The bar that keeps a drone's arm open slides in two slots, 5.06 mm wide, in cheeks whose faces are 15 mm apart inside and 24 mm outside. Datum: the bar's axis at mid-width.

An arm's tail pushes up on it with 46 N, through two prongs lying 4 to 7.5 mm from the middle. Two springs, 4.2 mm outside, press on it 4.5 mm either side of the middle; their far seats are 14.7 mm from the axis and they must be 13 mm long here. A 2.5 x 10 mm dowel inside each spring is to be carried by the bar and stop it on those far seats after 5.8 mm of pull. A shoulder screw, 3 mm shank with 3.8 mm of M2 thread, fixes at the middle. Finger knobs go on both ends with M3 x 8 screws, each through a 2.8 mm web. It runs greased and gets wet. 12,000 a year.

A round bar slides well in a plain slot, and 5 mm leaves 0.06 mm of play. Stainless 303 stands the wet and cuts freely. The bar is turned 30 mm long, so 3 mm shows outside each cheek for a knob. Both ends are tapped M3, 6.2 mm deep for the 5.2 mm of screw that arrives there.

All the cross features are machined from one side. Two 4.5 mm spot faces lie 1.7 mm from the axis, which makes the springs 14.7 - 1.7 = 13 mm long. The dowels press 2.8 mm deep into reamed holes, where a smaller drilled hole stops them, so 7.2 mm stands out and the pull ends after 13 - 7.2 = 5.8 mm. In the middle a 3.2 mm seat takes the shoulder. The M2 hole behind it has 4.2 mm of metal for 3.8 mm of thread.

The part in build123d (millimetres):

```python
"""Lock bar."""

from build123d import *

PITCH = {2: 0.4, 2.5: 0.45, 3: 0.5}
CLEAR = {2.5: 2.7, 3: 3.2}  # screw holes, fine series
BAR_D = 5
BAR_L, BAR_THREAD = 30, 6.2
SPRING_PITCH = 9
SPRING_SEAT_D = 4.5
BAR_SEAT = 1.7
GUIDE_D = 2.5
GUIDE_PRESS = 0.02
GUIDE_DEPTH = 2.8
GUIDE_END, GUIDE_PILOT_D, GUIDE_PILOT_DEPTH = 0.25, 2.3, 3.2  # each dowel's chamfer seats where the reamer ends in the drilled hole
GUIDE_STEP = GUIDE_DEPTH - GUIDE_END + (GUIDE_D - GUIDE_PILOT_D) / 2
STOP_D = 3
STOP_THREAD = (2, 3.8)
EDGE = 0.3  # lead-in and edge chamfers on turned pieces
UP = (Align.CENTER, Align.CENTER, Align.MIN)


def blind_thread(plane, d, depth):
    """A tapped hole into the face at plane: the thread at its major diameter, then the tap drill's run-out and point."""
    core = d - PITCH[d]
    floor = depth + 3 * PITCH[d]
    with BuildSketch(Plane(plane.origin, plane.x_dir, -plane.y_dir)) as section:
        Polygon((0, 0), (0, -floor - 0.3 * core), (core / 2, -floor), (core / 2, -depth), (d / 2, -depth), (d / 2, 0), align=None)
    return section.sketch, Axis(plane.origin, plane.z_dir)


holes = [blind_thread(end.offset(BAR_L / 2), 3, BAR_THREAD) for end in (Plane.XY, Plane.YX)]
with BuildPart() as bar:
    Cylinder(BAR_D / 2, BAR_L)
    chamfer(bar.edges().filter_by(GeomType.CIRCLE), EDGE)
    for section, axis in holes:
        revolve(section, axis, mode=Mode.SUBTRACT)
    with Locations(Plane.ZY.offset(BAR_SEAT)):
        Cylinder(CLEAR[STOP_D] / 2, BAR_D, align=UP, mode=Mode.SUBTRACT)
        Hole(STOP_THREAD[0] / 2)  # M2 for the stop screw
        with GridLocations(SPRING_PITCH, 0, 2, 1):
            Cylinder(SPRING_SEAT_D / 2, BAR_D, align=UP, mode=Mode.SUBTRACT)
            CounterSinkHole((GUIDE_D - GUIDE_PRESS) / 2, (GUIDE_D + EDGE) / 2, GUIDE_STEP, 90)
            Hole(GUIDE_PILOT_D / 2, GUIDE_PILOT_DEPTH)

result = bar.part
```
